Design the carrier for a tape library's controller board. Board, carrier and rear plate slide into the chassis from behind as one module, by hand.

Datum: library's middle, rear face, underside (x, y, z).
- The chassis floor lies at z 1. Six hooks on it reach over the carrier's edges at x 124 and 209, at y 35, 105 and 175, with 1.3 mm beneath them. The carrier must find them blind.
- Board: 76 x 205, underside at z 9, M3 screws at x 142/200, y 35.5/191.5. Its jacks face the rear between x 139 and 205.3, above z 10.
- Rear plate: inside at y 1, rivet holes for 2.4 mm rivets at x 128.6 and 209.6, z 14.5.
- Load: the board, and plugs pushed in along y.
- Quantity: 3,000 a year.

The hooks leave 1.3 mm, so the tray is 1 mm galvanised steel and slides with 0.3 mm of play. It is cut by laser and folded on the brake.

It is 85 mm wide and reaches to y 200. The two leading corners are cut back at 15°, 3 mm on each side, so that the tray enters between the hooks without aim.

The rear edge folds up to z 9 only, level with the board's underside, and so stays below the jacks. Just two tabs rise higher, outside the row of jacks, to take the rivets of the rear plate. A plug's push passes from the board through its screws into the tray, and by these tabs to the plate.

Four clinched standoffs, 8 mm from the tray's underside, hold the board at z 9.

CAD program (OpenSCAD, mm):

```openscad
// Controller tray.

$fn = 96;

SIDES = [-1, 1];

function grid(xs, ys) = [for (x = xs, y = ys) [x, y]];

function arc(centre, r, from, to, steps = $fn / 4) =
    [for (i = [0 : steps])
        let (a = from + (to - from) * i / steps)
        centre + r * [cos(a), sin(a)]];

eps = 0.01;

T = 1;
RIVET_D = 2.4;
STANDOFF_D = 4.2;
TRAY_X = [124, 209];
TRAY_RIVETS = grid([128.6, 209.6], [14.5]);
CONTROLLER_AT = [171, 105.5];
CONTROLLER_SCREWS = grid([-29, 29], [-70, 86]);

// floor and rear wall, one bent sheet
module sheet() {
    bend = [3 * T, 3 * T];
    translate([TRAY_X[0], 0, 0])
        rotate([90, 0, 90])
            linear_extrude(TRAY_X[1] - TRAY_X[0])
                polygon(concat(
                    [[200, T]],
                    arc(bend, 2 * T, 270, 180),
                    [[T, 9], [2 * T, 9]],
                    arc(bend, T, 180, 270),
                    [[200, 2 * T]]
                ));
}

module corners() {
    for (i = [0, 1]) {  // finds its hooks
        s = SIDES[i];
        translate([TRAY_X[i], 200, T - eps])
            linear_extrude(T + 2 * eps)
                polygon([
                    [-s * (3 + eps * tan(15)), eps],
                    [s * eps, eps],
                    [s * eps, -(3 + eps) / tan(15)]
                ]);
    }
}

module tabs() {
    for (p = TRAY_RIVETS)
        translate([p[0] - 3.6, T, 7])
            cube([7.2, T, p[1] + 4 - 7]);
}

module rivet_holes() {
    for (p = TRAY_RIVETS)
        translate([p[0], T - eps, p[1]])
            rotate([-90, 0, 0])
                cylinder(d = RIVET_D + 0.1, h = T + 2 * eps);
}

module standoff_holes() {
    translate([CONTROLLER_AT[0], CONTROLLER_AT[1], T - eps])
        for (p = CONTROLLER_SCREWS)
            translate(p)
                cylinder(d = STANDOFF_D, h = T + 2 * eps);
}

difference() {
    union() {
        sheet();
        tabs();
    }
    corners();
    rivet_holes();
    standoff_holes();
}
```
